- Closes the control box of a battery-driven site machine. The box hangs upright, so the lid faces sideways into rain and dust.
- Box opening: 150 × 354 mm outside, in 2 mm steel sheet. Datum: its rim.
- Seal: a foam strip, 10 mm wide and 3 mm thick, runs round the rim and must be squeezed to 2 mm everywhere.
- Fixing points: each short end wall has two M4 nuts behind it, 10 mm below the rim and 50 mm either side of the middle.
- On one long side, a switch handle and gauges come within 9 mm of the rim. The other long side lies against the machine's mast, which also ends 9 mm below the rim. On the short ends, cable fittings come within 20 mm.
- The lid comes off for every electrical repair and must survive being dropped.
- 120 a year.

A shallow tray of 2 mm S235 sheet, laser-cut and bent on all four sides, sheds rain past the seal and is stiff enough to press the foam evenly. It needs no tooling.

The short flanges carry the screws. They reach 18 mm below the rim, which gives the 4.5 mm holes, 10 mm down, 8 mm of sheet below their centres and stays 2 mm clear of the cable fittings. Because the screws enter from the ends, they leave no hole in the lid's face. They do pass through the box's end walls, behind the seal, and at the upper end rain can creep under the flange's edge and in along their threads. A sealing washer under the heads would not stop it there, so the box's designer is asked for clinch nuts with a closed end at the two upper points, deep enough for M4 × 8 screws, which reach up to 4 mm past the wall.

The long flanges reach only 7 mm below the rim, since the switch handle on one side and the mast on the other start at 9 mm. They stand 2 mm off the box's sides.

The short flanges stand closer, since the screws have to bridge the gap: 355 mm apart inside, 0.5 mm off each end wall. At 354 mm, exactly the box's length, paint and bending tolerance could keep the lid from going on.

The tray's inner face sits 2 mm over the rim, the thickness to which the foam is squeezed. The corners between the flanges stay open. They lie outside the seal, so welding them would add work and no protection.

The part in OpenSCAD (millimetres):

```openscad
// Control box lid.

$fn = 96;

SHEET = 2;
BOX_W = 150;
BOX_L = 354;
BOX_D = 77;
LID_SCREWS = [50, 67];
GASKET_GAP = 2;
END_GAP = 0.5;  // play between each short flange and the box's end wall
SIDES = [1, -1];
eps = 0.1;

r = 2 * SHEET;
top = GASKET_GAP + SHEET;
low = LID_SCREWS[1] - BOX_D - 8;
w = BOX_W / 2 + r;
l = BOX_L / 2 + END_GAP + SHEET;

// A block from bottom up, with its upper corners rounded about (+-x, top - r).
module rounded_top(x, radius, bottom) {
    hull() {
        for (k = SIDES)
            translate([k * x, top - r]) circle(radius);
        translate([-x - radius, bottom])
            square([2 * (x + radius), top - r - bottom]);
    }
}

// The section of the bent sheet: a flat top with a flange down each side.
module strip(half, bottom) {
    difference() {
        rounded_top(half - r, r, bottom);
        rounded_top(half - r, r - SHEET, bottom - eps);
    }
}

difference() {
    union() {
        // top with the short flanges
        rotate([90, 0, 90])
            linear_extrude(2 * (w - r), center = true)
                strip(l, low);
        // top with the long flanges
        rotate([90, 0, 0])
            linear_extrude(2 * (l - r), center = true)
                strip(w, -7);
    }
    // lid screws
    for (k = SIDES)
        translate([k * LID_SCREWS[0], 0, LID_SCREWS[1] - BOX_D])
            rotate([90, 0, 0])
                cylinder(d = 4.5, h = 2 * (l + eps), center = true);
}
```
